- Carries one steered wheel of a delivery robot and turns it about an upright kingpin.
- Datum: the kingpin's axis at axle height; x towards the driven axle, y towards the wheel, z up.
- Kingpin boss: 56 mm high over its bush flanges; shims from 0.1 to 1.2 mm are at hand. The pin is 16 mm, stepping down to 10 mm at its lower end, where it is clamped with 15 kN.
- Axle beam: 40 mm wide, ends at y 20.5. Steering ±34°.
- Stub axle: 15 mm, square to the kingpin at z 0, with a 4 mm head on the inside. Its collar starts at y 39.35.
- Tie rod: M10 ball joint 14 mm high, centred at x 88, y -21, z 21.6; at most 900 N.
- Kerb blow: 3 kN along x at the wheel, y 62.
- Spray. 10 a year.

Fork, axle plate and steering arm come from one bent blank of 6.35 mm S235, so the part needs no weld. The web stands at y 33. The beam's corner swings about 28 mm from the kingpin, which leaves room for the axle's 4 mm head.

The upper leg runs on as the arm to the tie rod. With 900 N at 68 mm, its 31 mm width sees about 60 MPa.

Bending scatters by about 1 mm. So the fork is made 57.2 mm wide for the 56 mm boss, and shims take up the rest. All holes on kingpin and stub axle are drilled after bending, in line and square.

The upper leg has a 16 mm hole that guides the pin. The lower leg has a 10.2 mm hole, and the pin's shoulder clamps on it: 15 kN × 0.15 gives 2.2 kN of friction, against half the blow, 1.5 kN. Noses are rounded, and the part is tumbled and zinc-plated.

The model, in build123d:

```python
"""Far knuckle. A fork round the kingpin boss; its web carries the stub axle and its top leg runs on as the steering arm."""

from build123d import *

CLEAR = {2.2: 2.5, 3: 3.4, 4: 4.5, 5: 5.5, 6: 6.6, 8: 9, 10: 10.2}
PIN_D = 16
FORK = 57.2
YOKE_T, YOKE_BEND, YOKE_W, YOKE_WEB, YOKE_NOSE = 6.35, 8, 40, 33, 20
ARM_X, ARM_Y, ARM_R = 88, 21, 14  # the arms point at the middle of the driven axle
BEARING_BORE = 15
PIN_THREAD = 10  # leaves a shoulder of 98 mm2, which the nut presses with 150 MPa
Z = Vector(0, 0, 1)


def outline(points, plane=Plane.XY):
    """A polygon through (u, v) or (u, v, corner radius)."""
    corners = [p[:2] for p in points]
    if sum(a[0] * b[1] - a[1] * b[0] for a, b in zip(corners, corners[1:] + corners[:1])) < 0:
        corners.reverse()
    with BuildSketch(plane) as s:
        Polygon(*corners, align=None)
        for p in points:
            if len(p) > 2 and p[2]:
                fillet(s.vertices().sort_by_distance((p[0], p[1], 0))[0], p[2])
    return s.sketch


def folded(points, t, r, plane):
    """Section of sheet t thick, which lies left of the line through the points, bent with inside radius r."""
    ways = [(Vector(*b) - Vector(*a)).normalized() for a, b in zip(points, points[1:])]
    right, left = [], []
    for p, a, b in zip(points, [ways[0], *ways], [*ways, ways[-1]]):
        q, turn = Vector(*p) + Z.cross(a + b) * (t / (1 + a.dot(b))), round(a.cross(b).Z, 6)
        right.append((*p, turn and r + t * (turn > 0)))
        left.append((q.X, q.Y, turn and r + t * (turn < 0)))
    return outline(right + left[::-1], plane)


def holes(*groups, plane=Plane.XY):
    """Circles, given as (diameter, centres)."""
    with BuildSketch(plane) as s:
        for d, centres in groups:
            with Locations(*centres):
                Circle(d / 2)
    return s.sketch


web, z, flat = YOKE_WEB + YOKE_T, FORK / 2 + YOKE_T, YOKE_WEB - YOKE_BEND
root, w = flat - 4, YOKE_W / 2
with BuildPart() as p:
    extrude(folded([(root, -z), (web, -z), (web, z), (root, z)], YOKE_T, YOKE_BEND, Plane.YZ), w, both=True)
    extrude(outline([(-w, root), (-w, -YOKE_NOSE, 10), (w, -YOKE_NOSE, 10), (w, root)], Plane.XY.offset(-z)), YOKE_T)
    arm = [(-w, root), (-w, -YOKE_NOSE, 10), (w, -YOKE_NOSE, 20), (ARM_X + ARM_R, -ARM_Y - ARM_R - 3, 12), (ARM_X + ARM_R, -ARM_Y + ARM_R - 3, 12), (w, 12, 4), (w, root)]
    extrude(outline(arm, Plane.XY.offset(FORK / 2)), YOKE_T)
    extrude(holes((PIN_D, [(0, 0)]), (CLEAR[10], [(ARM_X, -ARM_Y)])), z, mode=Mode.SUBTRACT)
    extrude(holes((CLEAR[PIN_THREAD], [(0, 0)])), -z, mode=Mode.SUBTRACT)
    extrude(holes((BEARING_BORE, [(0, 0)]), plane=Plane.XZ), -web, mode=Mode.SUBTRACT)

result = p.part
```
